Design the rudder of a jet model's right fin. It swings ±25° and sees 0.6 N m about its hinge at 50 m/s.

Fin datum, in mm: x aft, y up the fin, z inboard from its mid-plane. The hinge runs from x 1678, y −15 to x 1942, y 425, at z 0. The trailing edge runs from x 1749, y −61 to x 1975, y 425. The rudder fills y −12 to 425; a fixed shelf lies 2.5 below it.

The fin's skins end 3 ahead of the hinge. Half the space between them, carried on to the hinge, is 8.3 at the foot and 3.1 at the tip. At y 40 the inner skin has a notch for the horn, 8 wide and reaching 12.4 ahead of the hinge. Three fixed hinge plates, 2 thick with eyes 6.2 across, stand at y 8, 85 and 332. A 2 mm wire joins them. The pushrod's 2 mm pin lies 17 inboard of the hinge at y 40, in a clevis 2.4 wide. Wire and pin run in bronze bushes, 3 outside and 2 long. One a year.

A light, tapered, hollow body with a horn and hinge seats suits nylon powder printing: one PA12 piece, no tool. The walls are 0.9 mm, and a hole in the foot lets the powder out.

The nose is round about the hinge, so its gap to the skins stays even through ±25°. Its radius falls from 7.6 mm at the foot to 2.4 mm at the tip, 0.7 mm inside the skins' line at the hinge. Flat flanks run to a trailing edge 1 mm thick.

Slots 4 mm wide leave 1 mm each side of the hinge plates. Beside each is a bush seat, and between them a 2.6 mm bore leads the wire through.

The horn is 2 mm thick, to enter the clevis. At 0.6 N m and full throw its pin carries 0.6 / (0.017 × cos 25°) = 39 N, so the horn broadens towards the body and its root is solid inside. The piece is turned 45° about its chord, to lie across the corners of the printer.

The model, in FreeCAD:

```python
"""Right rudder."""

import math

import FreeCAD as App
import Part
from FreeCAD import Vector

UP, DOWN = 1, -1
WING_WALL = 1.0
FIN_HEIGHT, FIN_DROP, FIN_THICK = 425, 61, 9  # height above the leading edge of the fin's root; fall of the root line; thickness in per cent
FIN_ROOT, FIN_TIP = (1434, 1749), (1803, 1975)  # leading and trailing edge x
TRAILING = 1.08  # half thickness of a trailing edge where two skins meet


def mix(a, b, t):
    return a + (b - a) * t


def steps(a, b, count):
    return [mix(a, b, k / count) for k in range(count + 1)]


def airfoil(t):
    """Half thickness of the NACA four-digit section of thickness 1, at t of its chord."""
    return 5 * (0.2969 * math.sqrt(t) - 0.126 * t - 0.3516 * t ** 2 + 0.2843 * t ** 3 - 0.1036 * t ** 4)


def fin_front(y):
    return mix(FIN_ROOT[0], FIN_TIP[0], y / FIN_HEIGHT)


def fin_back(y):
    return mix(FIN_ROOT[1], FIN_TIP[1], (y + FIN_DROP) / (FIN_HEIGHT + FIN_DROP))


def fin_height(aft, y):
    chord = fin_back(y) - fin_front(y)
    return airfoil(aft / chord) * chord * FIN_THICK / 100 + TRAILING * aft / chord


def block(x0, x1, y0, y1, z0, z1):
    return Part.makeBox(x1 - x0, y1 - y0, z1 - z0, Vector(x0, y0, z0))


def rod(diameter, start, end):
    way = end - start
    return Part.makeCylinder(diameter / 2, way.Length, start, way)


def moved(shape, place):
    return shape.transformed(place.toMatrix())


PRINT_WALL = 0.9  # wall of a surface
WIRE_GUIDE = (2.6, 4.2)
HINGE_BUSH = (3, 2)
HORN = 2
ARM = 17  # servo arm
KNUCKLE_GAP = 2  # from a tongue's middle to the surface

# The straight hinge line of the fin, in the plane z = 0
HINGE_ROOT, HINGE_TIP = (1678, -15), (1942, FIN_HEIGHT)
SWEEP = math.atan2(HINGE_TIP[0] - HINGE_ROOT[0], HINGE_TIP[1] - HINGE_ROOT[1])
ALONG = Vector(math.sin(SWEEP), math.cos(SWEEP), 0)

# Stations of the rudder
SPAN = (-12, FIN_HEIGHT)
KNUCKLES = (8, 85, 332)
HORN_STATION = 40


def hinge_x(y):
    return mix(HINGE_ROOT[0], HINGE_TIP[0], (y - HINGE_ROOT[1]) / (HINGE_TIP[1] - HINGE_ROOT[1]))


def hinge_place(y, side=DOWN):
    """On the hinge at station y: x aft, y toward that side, z along the hinge."""
    aft, way = Vector(ALONG.y, -ALONG.x, 0), ALONG * -side
    return App.Placement(Vector(hinge_x(y), y, 0), App.Rotation(aft, way.cross(aft), way, "ZXY"))


def hinge_radius(y):
    return fin_height(hinge_x(y) - fin_front(y), y) - WING_WALL - 0.7


def section(y, wall=0.0):
    """A round nose on the hinge and two flanks to the trailing edge."""
    radius, chord = hinge_radius(y), (fin_back(y) - hinge_x(y)) * ALONG.y
    turn = math.acos((radius - 0.5) / chord)
    short = 1 - (wall + 0.1) / (radius - 0.5) if wall else 1

    def spot(u, v):
        return Vector(hinge_x(y) + u / ALONG.y, y, v)

    nose = [spot((radius - wall) * math.cos(t), (radius - wall) * math.sin(t)) for t in steps(turn, 2 * math.pi - turn, 10)]
    tail = [spot(chord * short, way * 0.5) for way in (DOWN, UP)]
    curve = Part.BSplineCurve()
    curve.interpolate(Points=nose, Parameters=[float(k) for k in range(11)])
    return Part.Wire([curve.toShape()] + Part.makePolygon([nose[-1], *tail, nose[0]]).Edges)


def loft(sections):
    return Part.makeLoft(sections, True, False, False, 8)


def make_horn():
    base = hinge_radius(HORN_STATION) - 0.5
    corners = [(-2.6, base - 2), (0.58 * ARM, base * 0.55), (2, ARM + 2.8), (-2.6, ARM + 2.8)]
    points = [Vector(x, y, -HORN / 2) for x, y in corners]
    horn = Part.Face(Part.makePolygon(points + points[:1])).extrude(Vector(0, 0, HORN))
    horn = horn.makeFillet(1.2, [e for e in horn.Edges if abs(e.CenterOfMass.z) < 1e-6])
    horn = horn.fuse(Part.makeCylinder(3.2, HORN, Vector(0, ARM, -HORN / 2))).removeSplitter()
    return horn.cut(Part.makeCylinder(HINGE_BUSH[0] / 2 + 0.1, HORN + 2, Vector(0, ARM, -HORN / 2 - 1)))


def bush_seat():
    return rod(HINGE_BUSH[0] + 0.2, Vector(0, 0, KNUCKLE_GAP - 0.3), Vector(0, 0, KNUCKLE_GAP + HINGE_BUSH[1] + 0.1))


def make_rudder():
    y0, y1 = SPAN
    axis = [Vector(hinge_x(y), y, 0) for y in (y0 - 10, y1 + 10)]
    horn_place = hinge_place(HORN_STATION, UP)

    room = loft([section(y, PRINT_WALL) for y in steps(y0 + 1.6, y1 - 1.6, 4)])
    for y in KNUCKLES:
        room = room.cut(moved(block(-40, 4, -40, 40, -7, 7), hinge_place(y)))
    room = room.cut(moved(block(-40, 0.6 * ARM, -40, 40, -3, 3), horn_place))
    room = room.cut(rod(WIRE_GUIDE[1], *axis))

    part = loft([section(y) for y in steps(y0, y1, 4)]).cut(room)
    for y in KNUCKLES:
        part = part.cut(moved(block(-40, 9, -40, 40, -KNUCKLE_GAP, KNUCKLE_GAP), hinge_place(y)))
    part = part.fuse(moved(make_horn(), horn_place)).removeSplitter()
    part = part.cut(rod(WIRE_GUIDE[0], *axis))
    # One bush beside each knuckle, on the side of the tip
    for y in KNUCKLES:
        part = part.cut(moved(bush_seat(), hinge_place(y)))
    drain = hinge_x(y0) + hinge_radius(y0) + 2
    part = part.cut(rod(0.7 * hinge_radius(y0), Vector(drain, y0 - 1, 0), Vector(drain, y0 + 3, 0)))  # lets the powder out
    return part.rotated(Vector(0, 0, 0), Vector(1, 0, 0), 45)  # the rudder lies across the corners of the printer's room


result = make_rudder()
Part.show(result)
```
